- Job: couple a servo motor's shaft to the wave generator of a strain-wave reducer, running true.
- Heights are from the motor's mounting face.
- Shaft: Ø14, ending at 30, with a parallel key 5 × 5 × 16 centred at 20.5 whose top is 9 mm from the axis.
- Generator: bore Ø22 in a web from 26 to 30, with three clearance holes for M3 on a 28 mm circle.
- A 3 mm washer lies on the shaft's end at 30. One M5 into the shaft holds it, and three M3 × 12 pass through washer and web into this part.
- Free room: Ø45 from 5 up to the web.
- Torque 3.8 N·m at peak, reversing; up to 6,120 rpm, in grease.
- 1,200 a year.

The generator must run true, so its spigot and the shaft bore are turned in one chucking. The spigot is Ø21.98, 0.02 under the generator's bore. The keyway and threads follow.

A Ø35 flange, 6 mm thick, meets the web at 26. The M3 × 12 screws use 7 mm in washer and web, which leaves 5 mm in its threads. The spigot ends at 29.8, 0.2 short of the shaft's end, so the washer clamps the web and not the hub.

The keyway reaches 9.3 mm from the axis and leaves only about 1.4 mm of wall beside its corners, hence C45 steel. The key's load is 3.8 / 0.007 = 543 N. On 2 × 11 mm of straight flank that is 25 MPa.

The model, in CadQuery:

```python
"""Generator hub."""

import cadquery as cq

LEAD_IN = 0.5
CLOSE_FIT = 0.02

SERVO_SHAFT = 14
SERVO_REACH = 30
HUB_FROM = 11
HUB_FLANGE = 20
HUB_SEAT = 26
HUB_D = 22
HUB_FLANGE_D = 35
HUB_PCD = 28
KEY = 5
KEYWAY_TOP = 9.3

HUB_TOP = SERVO_REACH - 0.2
BORE_R = SERVO_SHAFT / 2
HUB_R = HUB_D / 2
SEAT_R = (HUB_D - CLOSE_FIT) / 2

# half section (radius, z), with a chamfer at the bore's mouth and at both ends of the hub
HUB = [
    (BORE_R, HUB_FROM + LEAD_IN),
    (BORE_R + LEAD_IN, HUB_FROM),
    (HUB_R - LEAD_IN, HUB_FROM),
    (HUB_R, HUB_FROM + LEAD_IN),
    (HUB_R, HUB_FLANGE),
    (HUB_FLANGE_D / 2, HUB_FLANGE),
    (HUB_FLANGE_D / 2, HUB_SEAT),
    (SEAT_R, HUB_SEAT),
    (SEAT_R, HUB_TOP - LEAD_IN),
    (SEAT_R - LEAD_IN, HUB_TOP),
    (BORE_R, HUB_TOP),
]

hub = cq.Workplane("XZ").polyline(HUB).close().revolve(360, (0, 0), (0, 1))

keyway = (
    cq.Workplane("XY", origin=(0, 0, HUB_FROM))
    .box(KEYWAY_TOP, KEY, HUB_TOP - HUB_FROM, centered=(False, True, False))
)

screws = (
    cq.Workplane("XY", origin=(0, 0, HUB_FLANGE))
    .polarArray(HUB_PCD / 2, 60, 360, 3)
    .circle(3 / 2)
    .extrude(HUB_SEAT - HUB_FLANGE)
)

result = hub.cut(keyway).cut(screws)
```
